Please design the end stop for a sliding hood's guide rail. There are four on each machine, so 400 a year.

The rail is screwed to the side of an aluminium beam 25 mm wide and 40 high. Take the middle of the beam's end face as zero, with y toward the rail. The rail's foot is at y = 12.5 and its crown at y = 30. The beam's end has two M5 threads, 13 deep, at y = 0, 10 mm above and below the middle. A rubber buffer is bonded to the stop's inner face in front of the rail, and the carriage strikes it at about y = 23.

Dampers normally slow the hood. If one fails, the stop takes about 2 kN outward. A deck lies directly above the beam and a tube directly below. The hood's side passes at y = 50, and a door closes 20 mm beyond the beam's front end. At the rear end the shut hood's sill comes just as near. At one rear end a switch actuator under the hood also passes, 2 mm below the level of the beam's underside and from y = 14.5 outward.

The force lands 23 mm to one side of the screws, so the stop is a small lever and bending sets its thickness. At the screw line the 40 mm plate loses two 5.5 mm holes, leaving 29 mm. In 9.53 mm plate that is 29 x 9.53² / 6 = 439 mm3, and 2,000 x 23.3 / 439 = 106 MPa, under half the yield of S235. Plate of half the thickness would see over 400 MPa and bend.

The outline simply covers the ends of beam and rail: 40 x 42.5 mm with 3 mm corners. It ends level with the rail's crown at y = 30, so the hood's side passes 20 mm clear. Its lower edge is level with the beam's underside, so the switch actuator passes 2 mm below it; the stop must not be made any deeper there. With button-head screws it stands 12.3 mm proud, inside the 20 mm to the door or the sill.

It is laser cut flat, drilled and zinc plated, with no bends. It has no left or right hand, so one piece serves all four ends.

CAD program (CadQuery, mm):

```python
"""Rail stop. Across the end of beam and rail; its y runs outward from the beam's middle."""

import cadquery as cq

CLEAR = {2.5: 2.9, 3: 3.4, 4: 4.5, 5: 5.5, 6: 6.6, 8: 9, 10: 11}
PLATE_T = 9.53
BEAM = (25, 40)
RAIL = (20, 17.5)

y = (-BEAM[0] / 2, BEAM[0] / 2 + RAIL[1])
t = PLATE_T
holes = [(-10, 0), (10, 0)]
radius = 3

piece = (
    cq.Workplane("XY", origin=(0, y[0], 0))
    .box(BEAM[1], y[1] - y[0], t, centered=(True, False, False))
    .edges("|Z")
    .fillet(radius)
    .faces(">Z")
    .workplane(origin=(0, 0, 0))
    .pushPoints(holes)
    .hole(CLEAR[5])
)

result = piece
```
